This piece covers the rear end of a servo motor's stator core, guides nine coils as they are wound, and carries the board that joins them. Heights are from the core's end face.

- Core: nine teeth 9 wide at 40° steps from 30°, from 24.2 to 37.8 from the axis; three holes of 3 on an 82 circle at 30°, 150° and 270°. Slot liners stand 1 proud.
- Coils: 1.35 mm wire, wound under tension. The innermost turn wants a round bend of 5 mm inside radius. Finished heads reach 14.8 high.
- Board: a ring 80.4 outside and 46.4 inside, lying clear of the heads.
- The rotor, 44.6 across, passes through. The frame's bore is 88.
- Windings run at up to 155 °C, after a varnish bake.
- 5,000 a year.

Wire tension, heat and nine repeated shapes call for a moulding, and PPS-GF40 stays rigid at 155 °C.

A 1.5 mm plate with the core's slot shape covers the iron. The liners' ends enter its slots and centre it. Three 2.6 mm pegs only set the angle, so their play in the 3 mm holes does no harm.

On each tooth stands a half-round cap of 4.5 mm radius whose top is 6 mm up, which gives the first turn its bend. The caps are hollow underneath to keep the walls near 1.3 mm.

Inner guards, 13 mm wide and 10.5 mm high, keep the wire out of the bore. Their inner faces lie 22.9 mm from the axis, 0.6 mm clear of the passing rotor. The outer guards are also the board's posts. They rise to 15.5 mm, so the board lies 0.7 mm above the coil heads. The 87 mm outside clears the frame.

The part in CadQuery (millimetres):

```python
"""Terminal insulator."""

import math
import cadquery as cq

DRAFT = 1.5
DEEP_DRAFT = 1
LEAD_IN = 0.5
STATOR_ID = 45.6
TEETH = 9
TOOTH_W = 9
SLOT_IN, SLOT_OUT = 24.2, 37.8  # along a tooth, from the axis
SLOT_MOUTH = 3
SLOT_R = 0.75
PEG_PCD, PEG_HOLE_D, PEG_L, PEG_ANGLE = 82, 3, 2.5, 30
PEG_PLAY = 0.4  # takes up the moulding's shrinkage; the pegs clock each insulator, and the liners' ends centre it
INSULATOR_OD = 87
INSULATOR_T = 1.5
INSULATOR_WALL = 1.3
INNER_GUARD_W, INNER_GUARD_H = 13, 9
BOARD_POST_W, BOARD_POST_H = 13, 15.5  # the rear insulator's outer guards, which carry the connection board


def polar(radius, angle):
    return radius * math.cos(math.radians(angle)), radius * math.sin(math.radians(angle))


def rotated(point, angle):
    cos, sin = polar(1, angle)
    return point[0] * cos - point[1] * sin, point[0] * sin + point[1] * cos


def circle_of(pcd, count, start):
    return [polar(pcd / 2, start + 360 * k / count) for k in range(count)]


def lean(height, angle):
    return abs(height) * math.tan(math.radians(angle))


def around(body, start):
    """A copy of the body for each tooth, the first one turned to the start angle."""
    return (
        cq.Workplane("XY")
        .polarArray(0, start, 360, TEETH)
        .eachpoint(lambda loc: body.val().moved(loc))
    )


TOOTH_PITCH = 360 / TEETH
SLOT_ANGLES = [90 + k * TOOTH_PITCH for k in range(TEETH)]
TOOTH_ANGLES = [angle - TOOTH_PITCH / 2 for angle in SLOT_ANGLES]
PEG_HOLES = circle_of(PEG_PCD, 3, PEG_ANGLE)


def slot_wall(inset, lip):
    """The corners of a slot that lies along +x, from one tooth's shoe to the other's; inset is measured into the slot."""
    side, near, far = TOOTH_W / 2 + inset, SLOT_IN + inset, SLOT_OUT - inset
    half = [rotated(p, -TOOTH_PITCH / 2) for p in ((near, TOOTH_W / 2 + lip), (near, side), (far, side), (far, lean(far, TOOTH_PITCH / 2)))]
    return half + [(x, -y) for x, y in half[-2::-1]]


SHOE_LIP = lean(SLOT_IN, TOOTH_PITCH / 2) - SLOT_MOUTH / 2 / polar(1, TOOTH_PITCH / 2)[0] - TOOTH_W / 2
SLOT_MOUTH_X = STATOR_ID / 2 - 2


def stator_slots(depth):
    mouth = [(SLOT_MOUTH_X, SLOT_MOUTH / 2), (SLOT_MOUTH_X, -SLOT_MOUTH / 2)]
    slot = (
        cq.Workplane("XY")
        .polyline(slot_wall(0, SHOE_LIP) + mouth)
        .close()
        .extrude(depth)
        # all the corners but those of the mouth
        .edges("|Z")
        .filter(lambda e: abs(abs(e.Center().y) - SLOT_MOUTH / 2) > 0.01)
        .fillet(SLOT_R)
    )
    return around(slot, SLOT_ANGLES[0])


guard_t = INSULATOR_WALL + 0.3
guard = (
    cq.Workplane("XY", origin=(SLOT_OUT + guard_t / 2, 0, INSULATOR_T))
    .rect(guard_t, BOARD_POST_W)
    .extrude(BOARD_POST_H - INSULATOR_T, taper=DEEP_DRAFT)
)

inner_x, cap_r = SLOT_IN - INSULATOR_WALL, TOOTH_W / 2
inner_guard = (
    cq.Workplane("XY", origin=(inner_x + INSULATOR_WALL / 2, 0, INSULATOR_T))
    .rect(INSULATOR_WALL, INNER_GUARD_W)
    .extrude(INNER_GUARD_H, taper=DEEP_DRAFT)
)
tooth = (
    cq.Workplane("YZ", origin=(SLOT_IN - INSULATOR_WALL / 2, 0, 0))
    .moveTo(-cap_r, INSULATOR_T)
    .threePointArc((0, INSULATOR_T + cap_r), (cap_r, INSULATOR_T))
    .close()
    .extrude(SLOT_OUT - SLOT_IN + INSULATOR_WALL)
    .union(inner_guard)
)

mouth = (
    cq.Workplane("XY", origin=((SLOT_IN + SLOT_OUT) / 2, 0, 0))
    .rect(SLOT_OUT - SLOT_IN - 0.6, TOOTH_W)
    .extrude(TOOTH_W, taper=2 * DEEP_DRAFT)
)
r = cap_r - INSULATOR_WALL
hollow = (
    cq.Workplane("YZ", origin=(SLOT_IN, 0, 0))
    .moveTo(-r, INSULATOR_T + 0.2)
    .threePointArc((0, INSULATOR_T + r), (r, INSULATOR_T + 0.2))
    .lineTo(r + 0.1, 0)
    .lineTo(-r - 0.1, 0)
    .close()
    .extrude(SLOT_OUT - SLOT_IN)
    .intersect(mouth)
)

root_r = (PEG_HOLE_D - PEG_PLAY) / 2
tip_r = root_r - lean(PEG_L - LEAD_IN, DRAFT)
peg = (
    cq.Workplane("XZ")
    .polyline([(0, 0), (root_r, 0), (tip_r, LEAD_IN - PEG_L), (tip_r - LEAD_IN, -PEG_L), (0, -PEG_L)])
    .close()
    .revolve(360, (0, 0, 0), (0, 1, 0))
)
pegs = cq.Workplane("XY").pushPoints(PEG_HOLES).eachpoint(lambda loc: peg.val().moved(loc))

bore_d = 2 * inner_x / polar(1, TOOTH_PITCH / 2)[0]  # over the corners
insulator = (
    cq.Workplane("XY")
    .circle(INSULATOR_OD / 2)
    .polyline(circle_of(bore_d, TEETH, SLOT_ANGLES[0]))
    .close()
    .extrude(INSULATOR_T)
    .cut(stator_slots(INSULATOR_T))
    .union(around(tooth, TOOTH_ANGLES[0]))
    .union(around(guard, TOOTH_ANGLES[0]))
    .cut(around(hollow, TOOTH_ANGLES[0]))
    .union(pegs)
)

result = insulator
```
